Welders set the torch's position with this hand knob, often in gloves. Heights count from the face of the shaft's bush.

- The shaft is 9.95 mm in diameter and ends at 11 mm. From 1.5 mm up it has a flat, 4 mm from the axis.
- One turn moves the torch 53 mm, and half a millimetre has to be settable.
- Turning takes up to 0.65 N m.
- Beside it stands a clamping lever. Its 12 mm hub is centred 31.5 mm from the shaft's axis, and its handle, which rises outward, sweeps over the knob's rim at 20 mm.
- The knob must not rub on the bush, and must come off for service.
- Spatter and hot gloves rule out anything that melts.
- 600 a year.

Fine setting wants the largest rim that fits. The lever's hub leaves a radius of 25.5 mm; I take 22.5, a 45 mm knob, which keeps 3 mm of clearance. Half a millimetre at the torch is then 141 × 0.5 / 53 = 1.3 mm at the rim, and 0.65 N m needs 29 N of grip.

It is turned from 6061-T6 bar, which spatter does not melt. The height is 14 mm. Mounted 0.5 mm off the bush, it ends 5.5 mm below the lever's handle. The top edge is rounded to 5 mm for the palm.

The 10 mm bore is blind, 11 mm deep, so 3 mm of metal closes the top against dirt. An M5 set screw, 5 mm above the underside, bears on the shaft's flat. It carries the torque without slipping and lets the knob come off with one key.

The model, in CadQuery:

```python
"""Trim knob. Its underside lies on z = 0, which is 0.5 mm above the bush's face."""

import cadquery as cq

EDGE = 0.5  # broken edges and lead-ins
PINION_SHAFT = 10
KNOB_D, KNOB_H, KNOB_R, KNOB_BORE_L, KNOB_SCREW_Z = 45, 14, 5, 11, 5

knob = (
    cq.Workplane("XY")
    .circle(KNOB_D / 2)
    .extrude(KNOB_H)
    .faces("<Z")
    .edges()
    .chamfer(1)
    .faces(">Z")
    .edges()
    .fillet(KNOB_R)
)

# A bore with its lead-in.
knob = (
    knob.faces("<Z")
    .workplane(origin=(0, 0, 0))
    .hole(PINION_SHAFT, KNOB_BORE_L)
    .faces("<Z")
    .edges(cq.selectors.RadiusNthSelector(0))
    .chamfer(EDGE)
)

screw_hole = cq.Workplane("YZ", origin=(0, 0, KNOB_SCREW_Z)).circle(5 / 2).extrude(KNOB_D / 2)
knob = knob.cut(screw_hole)

result = knob
```
